- Joins the upper and lower halves of a spacecraft's cold inner skin along its starboard flank, from inside.
- Datum: x forward from the base, y to starboard from the centre plane, z up.
- Both skins are 2 mm aluminium and run from x = 180 to 2020, with a 0.6 mm gap between their edges.
- Gap height z: 337 at x = 600, 339 at 900, 347 at 1200, 365 at 1500, 392 at 1800.
- Skin's inner face, y at the gap: about 524, 477, 408, 315 and 191 at the same stations, narrowing on to the nose.
- Frames at x = 380, 600, 900, 1200 and 1560 can be notched 5 mm deep and 60 mm high. A nose ring starts at x = 2012.
- Load: up to 7 kN of shear along the seam.
- Stays cool under insulation; vacuum. 12 a year.

The seam needs a continuous bridge that lies flat on a doubly curved skin. I use one strap of 2 mm aluminium 5052-H32, the same thickness as the skins. It is stretch-formed to the hull's curve, then trimmed.

It is 40 mm high, so about 20 mm lies on each half. It runs from x = 195 to 1980, which leaves the rear edge and the nose ring free. Over that length adhesive on one side carries 7,000 / (1,785 × 20) = 0.2 MPa, low for a structural bond, so no rivets have to pierce the closed skin.

The strap follows the seam as it climbs toward the nose, so the overlap stays even above and below. It passes the frames in their notches in one piece; short lengths between frames would break the joint five times.

The model, in CadQuery:

```python
"""Starboard splice. Here y points to port, so the strap lies at negative y; x and z are the brief's."""

import math
import cadquery as cq

BOND, SEAT = 0.1, 0.3  # the bond line between skins; how far ahead of x = 180 the skins start
NOSE_X = 2135
NOSE_Z = 415
NOSE_BASE = 2020
NOSE_R = 116
HULL = [(0, 600, 76, 340, 773, 1), (300, 592, 82, 340, 827, 1), (600, 566, 89, 340, 862, 0.95), (900, 520, 102, 342, 866, 0.85),
        (1200, 452, 124, 350, 827, 0.7), (1500, 360, 164, 368, 734, 0.5), (1800, 238, 224, 395, 619, 0.2),
        (NOSE_BASE, NOSE_R, NOSE_Z - NOSE_R, NOSE_Z, NOSE_Z + NOSE_R, 0), (NOSE_X, 0, NOSE_Z, NOSE_Z, NOSE_Z, 0)]
FLANK, CROWN, BILGE = 0.85, 0.9, 0.12  # how far the section draws in at the flank, and fills out at the crown and the bilge
LOFT_STATIONS, LOFT_POINTS = range(-30, 2041, 90), 48
TILE_T, CARRIER_T, SPLICE_W = 40, 2, 40
CARRIER_DEPTH = TILE_T + BOND
FRAME_DEPTH = CARRIER_DEPTH + CARRIER_T + BOND
TILE_SEAMS = [*range(180, 1849, 278), NOSE_BASE]
SEAM_DROP = 3  # the carrier's halves meet so far under the widest line
CARRIER_EDGE = [(x, z - SEAM_DROP) for x, z in [(TILE_SEAMS[0] + SEAT, HULL[0][3]), *[(row[0], row[3]) for row in HULL[2:7]], (NOSE_BASE - BOND, NOSE_Z)]]


def polar(r, angle):
    return r * math.cos(math.radians(angle)), r * math.sin(math.radians(angle))


GUIDES = [cq.Edge.makeSpline([cq.Vector(*row[k:k + 3]) for row in HULL[::-1]], parameters=[math.sqrt(NOSE_X - row[0]) for row in HULL[::-1]]) for k in (0, 3)]


def mould_line(x, turn):
    """The point of station x that lies turn degrees round from the keel."""
    (_, half, keel), (mid, crest, flat) = (guide.positionAt(math.sqrt(NOSE_X - x), mode="parameter").toTuple() for guide in GUIDES)
    rise, out = polar(1, 180 - turn)
    if rise > 0:
        return cq.Vector(x, half * out * (1 - flat * (FLANK * rise ** 2 - CROWN * rise ** 4)), mid + rise * (crest - mid))
    return cq.Vector(x, half * out * (1 + flat * BILGE * rise ** 2), mid + rise * (mid - keel))


def outward(x, turn):
    return (mould_line(x, turn + 0.05) - mould_line(x, turn - 0.05)).cross(mould_line(x + 1, turn) - mould_line(x - 1, turn)).normalized()


def under(x, turn, depth):
    """The point of station x that lies depth under the mould line."""
    foot = x
    for _ in range(4):
        point = mould_line(foot, turn) - outward(foot, turn) * depth
        foot += x - point.x
    return cq.Vector(x, point.y, point.z)


def station(x, depth, start=0):
    """The section at x, as a closed curve over the turn from start."""
    turns = [360 * k / LOFT_POINTS for k in range(LOFT_POINTS + 1)]
    return cq.Edge.makeSpline([under(x, start + turn, depth) for turn in turns[:-1]], periodic=True, parameters=turns)


def hull(depth):
    """All that lies depth or more under the mould line."""
    return cq.Workplane(obj=cq.Solid.makeLoft([cq.Wire.assembleEdges([station(x, depth)]) for x in LOFT_STATIONS]))


def carrier_layer(outline, depth, both_sides=True):
    """A cold skin within an outline as seen from the side."""
    return (
        cq.Workplane("XZ")
        .polyline(outline)
        .close()
        .extrude(-700, both=both_sides)
        .intersect(hull(depth))
        .cut(hull(depth + CARRIER_T))
    )


SPLICE_LINE = [(TILE_SEAMS[0] + 15, CARRIER_EDGE[0][1]), *CARRIER_EDGE[1:-1], (NOSE_BASE - 40, NOSE_Z - 2 * SEAM_DROP)]


def make_port_splice():
    return carrier_layer([(x, z + s * SPLICE_W / 2) for s in (-1, 1) for x, z in SPLICE_LINE[::-s]], FRAME_DEPTH, False)


result = make_port_splice().mirror("XZ")
```
